- Carries a spring-assisted arm unit's pivot and on/off latch; pushes up into a socket and clicks in.
- Datum: pivot axis; x forward, y up, mm.
- Socket: channel 17.4 wide, floor x −38, lower edge y 14; 4 mm cross pin at (−31, 48); notches for a second 4 mm pin at (−31, 21); sprung 4.95 mm post through the floor at y 28, its tip at x −35.5.
- Latch block: 10 wide, turns on the pivot, reaches y 51. Pushed home, its land (y 39 to 48) stands at x −20 and its hook below at x −23.8.
- Two pivot bushes, 10 mm outside.
- Lock pin: 2.5 mm, at (−16, 32), moves 5.5 down on a 4.95 mm stem from above.
- Finger guard pivots at (−6, 57.5).
- Buffer that ends the arm unit's backswing: sits against the hub's underside at y 0, held by an M3 screw from below at x −28 that reaches 6 mm into the hub.
- Load: 6 N·m; 52 N·m blow through the land.
- 1,600 yearly.

All these holes must agree with one another, so the hub is milled from one 6061-T6 block. It is 17 mm wide, 0.2 mm clear a side in the socket.

A 10.6 mm slot, open to the front, takes the latch block and leaves walls of 3.2 mm. Its floor is at x −24, but above y 44.5 it steps forward to x −20. There the land strikes, about 46 mm from the pivot, so the blow is 52 / 0.046 = 1.1 kN. The hook stays 0.2 mm off the floor and takes none of it.

At the back a 4.1 mm notch, open at the top, slides over the socket's pin, and the hub's own pin is pressed in at (−31, 21). The upper back edge is a ramp 3 mm deep and 7 mm high. It lifts the sprung post as the hub goes in, until the post drops into a 5.1 mm hole.

The lock pin moves in slots through both walls, which carry its load. The stem is guided over 6 mm above.

The part in CadQuery (millimetres):

```python
"""Hub."""

import math
import cadquery as cq

RIGHT, LEFT = -1, 1  # here only the signs of the hub's two side faces, at -z and +z
SIDES = (RIGHT, LEFT)
M3 = 3
TAP_DRILL = {M3: 2.5}
BLIND_THREAD = 7
LEAD_IN = 0.3
PLAY = 0.1
INDEX_D = 5.1
LEAF_POST_L = 6.5
BUSH_D = 10
PIN_D = 4
PIN_GRIP = 0.02
SOCKET_BACK = -42
SOCKET_FLOOR = -38
SOCKET_FRONT = -22.5
SOCKET_BOTTOM = 14
PIN_X = -31
SOCKET_PIN_Y = 48
HUB_PIN_Y = 21
LOCK_POST_Y = 28
NOTCH = 4.1
HUB_W, HUB_TOP, HUB_SHOULDER, HUB_BOTTOM, HUB_NOSE, HUB_WAIST, HUB_HEEL, HUB_BOSS = 17, 61, 54, 0, -2, -8, -32, 8
HUB_BACK = SOCKET_FLOOR + 0.3
HUB_RAMP = (3, 7)  # depth and length of the lead-in that lifts the socket's post as the hub is pushed up
HUB_SLOT, HUB_FLOOR, HUB_ROOF, HUB_SLOT_R, HUB_WINDOW_Y, HUB_WINDOW_D = 10.6, -24, 55, 4.2, 38, 9
HUB_LEDGE, HUB_LEDGE_Y = -20, 44.5  # the step in the slot's floor that stops the latch block
BUFFER_NOSE = -11.5
BUFFER_SCREW = -28
LOCK_PIN, LOCK_PIN_D, BUTTON_TRAVEL = (-16, 32), 2.5, 5.5
STEM_BORE = 5
GUARD_PIVOT = (-6, 57.5)
X, Y, Z = cq.Vector(1, 0, 0), cq.Vector(0, 1, 0), cq.Vector(0, 0, 1)


def bore(at, way, d, depth, lead_in=0):
    """The cutter for a hole that starts at a point and runs that way."""
    at = cq.Vector(at)
    cutter = cq.Workplane(obj=cq.Solid.makeCylinder(d / 2, depth, at, way))
    if lead_in:
        cutter = cutter.union(cq.Workplane(obj=cq.Solid.makeCone(d / 2 + lead_in, d / 2, lead_in, at, way)))
    return cutter


def tapped(at, way, d, depth):
    """A blind thread with its drilled run-out."""
    return bore(at, way, d, depth).union(bore(at, way, TAP_DRILL[d], depth + 1.5))


def rounded(corners):
    """An outline from corners (x, y) or (x, y, radius), the first one sharp."""
    outline = cq.Workplane("XY").moveTo(*corners[0])
    for before, corner, after in zip(corners, corners[1:], corners[2:] + corners[:1]):
        tip = cq.Vector(corner[:2])
        a, b = ((cq.Vector(p[:2]) - tip).normalized() for p in (before, after))
        radius, half = sum(corner[2:]), a.getAngle(b) / 2
        start = tip + a * (radius / math.tan(half))
        outline = outline.lineTo(start.x, start.y)
        if radius:
            middle = tip + (a + b).normalized() * (radius / math.sin(half) - radius)
            end = tip + b * (radius / math.tan(half))
            outline = outline.threePointArc((middle.x, middle.y), (end.x, end.y))
    return outline.close()


LOCK_SEAT = SOCKET_BACK + LEAF_POST_L + 0.5 - HUB_BACK
LOCK_SLOT = LOCK_PIN_D + 2 * PLAY

hub = rounded([
    (HUB_HEEL, HUB_BOTTOM), (BUFFER_NOSE + 2, HUB_BOTTOM, 3.2), (-5, -HUB_BOSS, 7), (HUB_BOSS, -HUB_BOSS, 7.9), (HUB_BOSS, 4.5, 8), (HUB_WAIST, 15, 8),
    (HUB_WAIST, 44, 8), (HUB_NOSE, 52, 4), (HUB_NOSE, HUB_TOP, 3.5), (SOCKET_FRONT, HUB_TOP, 1), (SOCKET_FRONT - 3.5, HUB_SHOULDER, 1.6),
    (HUB_BACK + HUB_RAMP[0], HUB_SHOULDER), (HUB_BACK, HUB_SHOULDER - HUB_RAMP[1], 4), (HUB_BACK, SOCKET_BOTTOM, 4), (HUB_HEEL, SOCKET_BOTTOM - 6, 6),
]).extrude(HUB_W / 2, both=True)

# the open slot that the socket's coupling pin slides into, with a flared mouth
notch = (
    cq.Workplane("XY")
    .pushPoints([(PIN_X, HUB_SHOULDER)])
    .slot2D(2 * (HUB_SHOULDER - SOCKET_PIN_Y) + NOTCH, NOTCH, 90)
    .extrude(HUB_W, both=True)
)
flare = (
    cq.Workplane("XY")
    .polyline([
        (PIN_X - NOTCH / 2 - 0.5, HUB_SHOULDER), (PIN_X + NOTCH / 2 + 0.5, HUB_SHOULDER),
        (PIN_X + NOTCH / 2, HUB_SHOULDER - 1.5), (PIN_X - NOTCH / 2, HUB_SHOULDER - 1.5),
    ])
    .close()
    .extrude(HUB_W, both=True)
)
lock_slot = (
    cq.Workplane("XY")
    .pushPoints([(LOCK_PIN[0], LOCK_PIN[1] - BUTTON_TRAVEL / 2)])
    .slot2D(BUTTON_TRAVEL + LOCK_PIN_D, LOCK_SLOT, 90)
    .extrude(HUB_W, both=True)
)
hub = hub.cut(notch).cut(flare).cut(lock_slot)

for floor, end in ((HUB_LEDGE, HUB_ROOF), (HUB_FLOOR, HUB_LEDGE_Y)):
    hub = hub.cut(
        cq.Workplane("YZ", origin=(floor, 0, 0))
        .rect(2 * end, HUB_SLOT)
        .extrude(HUB_BOSS - floor)
        .edges("|X")
        .fillet(HUB_SLOT_R)
    )

for s in SIDES:
    hub = hub.cut(bore((0, 0, s * HUB_W / 2), Z * -s, BUSH_D, HUB_W / 2, LEAD_IN))
    hub = hub.cut(tapped((*GUARD_PIVOT, s * HUB_W / 2), Z * -s, M3, BLIND_THREAD))
hub = (
    hub.cut(bore((PIN_X, HUB_PIN_Y, HUB_W / 2), Z * -1, PIN_D - PIN_GRIP, HUB_W))
    .cut(bore((PIN_X, HUB_WINDOW_Y, HUB_W / 2), Z * -1, HUB_WINDOW_D, HUB_W))
    .cut(bore((LOCK_PIN[0], HUB_TOP, 0), Y * -1, STEM_BORE, 10, LEAD_IN))
    .cut(bore((HUB_BACK, LOCK_POST_Y, 0), X, INDEX_D, LOCK_SEAT))
    .cut(tapped((BUFFER_SCREW, HUB_BOTTOM, 0), Y, M3, BLIND_THREAD))
)

result = hub
```
